Inside the plastic grip of a switch lever sits a core that carries all the force from hand to rod. The origin is the lever's axle, with y up along the handle and x forward.

- Axle: 8 mm, at the origin. The lever swings on it by 160°.
- Rod pin: 8 mm, at x = -23.0, y = 1.2.
- Grip: its two halves leave a pocket 5 mm thick. Along the handle this is 14.4 mm wide at its narrowest and ends at y = 229. Round the axle it widens to a 45 mm radius, cut off at x = -33.2 and y = -38.
- Two M3 screws at y = 84 and 184 and a 4 mm rivet at y = 120 pass through on the centreline.

The hand pulls with 314 N at y = 184, square to the handle. The rod answers with up to 2.7 kN. We build 3,000 a year for indoor use at -60 to +40 °C.

Everything this core does lies in one plane, so it is a flat plate, 5 mm thick to suit the grip's pocket.

The stem is 14 mm wide, as the pocket allows. It is worst loaded at y = 42, where it starts to widen: 314 × (184 - 42) / (5 × 14² / 6) = 273 MPa. Mild steel would yield there, so the core is C45, hardened and tempered, then zinc plated.

Below that point the stem spreads into a hub round the axle, and a short arm runs back to the rod pin. About 5 mm of steel is left behind the pin's hole.

The plate is laser cut. One per switch does not justify a press tool, and the three 4.2 mm holes for screws and rivet are smaller than the plate is thick, which is hard on punches. The two bearing holes are reamed, to 8.2 mm for the axle and 8.1 mm for the pin.

CAD program (build123d, mm):

```python
"""Lever core."""

from math import cos, radians, sin
from build123d import *

def polar(radius, angle):
    return radius * cos(radians(angle)), radius * sin(radians(angle))


JOINT_HOLE = 8.1
AXLE_HOLE = 8.2
ARM_R, ARM_ANGLE = 23, 177  # just past dead centre when closed
CORE_T, CORE_W, CORE_L, CORE_HUB, CORE_HOLE = 5, 14, 215, 14, 4.2
GRIP_SCREWS = (84, 184)
GRIP_RIVET = 120
ARM_TIP = polar(ARM_R, ARM_ANGLE)
CORE = [(CORE_HUB, -CORE_HUB, 13), (CORE_HUB, 10, 20), (CORE_W / 2, 42, 20), (CORE_W / 2, CORE_L, 4), (-CORE_W / 2, CORE_L, 4),
        (-CORE_W / 2, 42, 20), (-CORE_HUB, CORE_HUB, 6), (-ARM_R - 9, 9, 8), (-ARM_R - 9, -7, 8)]
CORE_HOLES = [(0, 0, AXLE_HOLE), (*ARM_TIP, JOINT_HOLE)] + [(0, y, CORE_HOLE) for y in (*GRIP_SCREWS, GRIP_RIVET)]


def outline(corners, holes=()):
    with BuildSketch() as sketch:
        Polygon(*[(x, y) for x, y, _ in corners], align=None)
        for x, y, radius in corners:
            if radius:
                fillet(sketch.vertices().sort_by_distance((x, y, 0))[0], radius)
        for x, y, d in holes:
            with Locations((x, y)):
                Circle(d / 2, mode=Mode.SUBTRACT)
    return sketch.sketch


corners = CORE
holes = CORE_HOLES
thickness = CORE_T

with BuildPart() as piece:
    extrude(outline(corners, holes), thickness, dir=(0, 0, 1))

result = piece.part
```
